Once per pass this part turns and draws back a sprung throwing arm by way of a hook.

Everything is measured from the motor shaft's axis. The shaft end is 25 mm across and just under 12 mm long, behind it is a 30 mm shoulder, and a screw and washer close the front. A parallel key 8 x 7 x 12 sits 4 mm deep in the shaft. The hook's bearing is held by an M10 screw, 75 mm from the axis, that screws into this part. An inductive sensor, its face 91 mm from the axis, must see the part's end pass at about 2 mm.

The motor gives 36 N m rated and 70 N m at its peak, about 40 turns a minute, in both directions. Indoors. 1,000 a year.

The key decides the thickness. At 70 N m it pushes with 70 / 0.0125 = 5,600 N on 3 x 12 mm of keyway wall, which is 156 MPa. S355 takes that at a thickness of 12 mm; a thinner plate would also shorten the M10 thread.

The outline is a plain lever with two round ends, laser-cut. Then the bore is reamed, the keyway broached and the pin's hole tapped. Round the shaft the radius is 25 mm, which leaves 12.5 mm of wall. The keyway, 3.3 mm deep, points along the lever, where there is the most metal behind it.

The far end has a radius of 14 mm about the M10 hole. It therefore reaches 89 mm from the axis and passes the sensor at 2 mm, with no separate target. Zinc plating keeps it from rusting.

The part in FreeCAD (millimetres):

```python
"""Crank."""

import FreeCAD as App
import Part
from FreeCAD import Vector
from math import acos, cos, degrees, radians, sin


def sind(angle):
    return sin(radians(angle))


def cosd(angle):
    return cos(radians(angle))


def polar(centre, radius, angle):
    return Vector(centre[0] + radius * cosd(angle), centre[1] + radius * sind(angle), 0)


CRANK_R = 75
CRANK_T = 12
CRANK_BORE = 25
CRANK_BOSS = 25
CRANK_KEY = (8, 7, 12, 4)
CRANK_KEYWAY = CRANK_BORE / 2 + 3.3
CRANK_TIP = 14


def link(length, root, tip):
    """The outline of a lever along x: two round ends and their tangents."""
    angle = degrees(acos((root - tip) / length))
    root_top, root_bottom = polar((0, 0), root, angle), polar((0, 0), root, -angle)
    tip_top, tip_bottom = polar((length, 0), tip, angle), polar((length, 0), tip, -angle)
    outline = Part.Wire([
        Part.LineSegment(root_bottom, tip_bottom).toShape(),
        Part.Arc(tip_bottom, Vector(length + tip, 0, 0), tip_top).toShape(),
        Part.LineSegment(tip_top, root_top).toShape(),
        Part.Arc(root_top, Vector(-root, 0, 0), root_bottom).toShape(),
    ])
    return Part.Face(outline)


def holes(d, *places):
    """Round holes through the crank."""
    return [Part.makeCylinder(d / 2, CRANK_T + 2, Vector(x, y, -1)) for x, y in places]


crank = link(CRANK_R, CRANK_BOSS, CRANK_TIP).extrude(Vector(0, 0, CRANK_T))
keyway = Part.makeBox(CRANK_KEYWAY, CRANK_KEY[0], CRANK_T + 2, Vector(0, -CRANK_KEY[0] / 2, -1))
for tool in holes(CRANK_BORE, (0, 0)) + [keyway] + holes(10, (CRANK_R, 0)):
    crank = crank.cut(tool)

result = crank.removeSplitter()
Part.show(result)
```
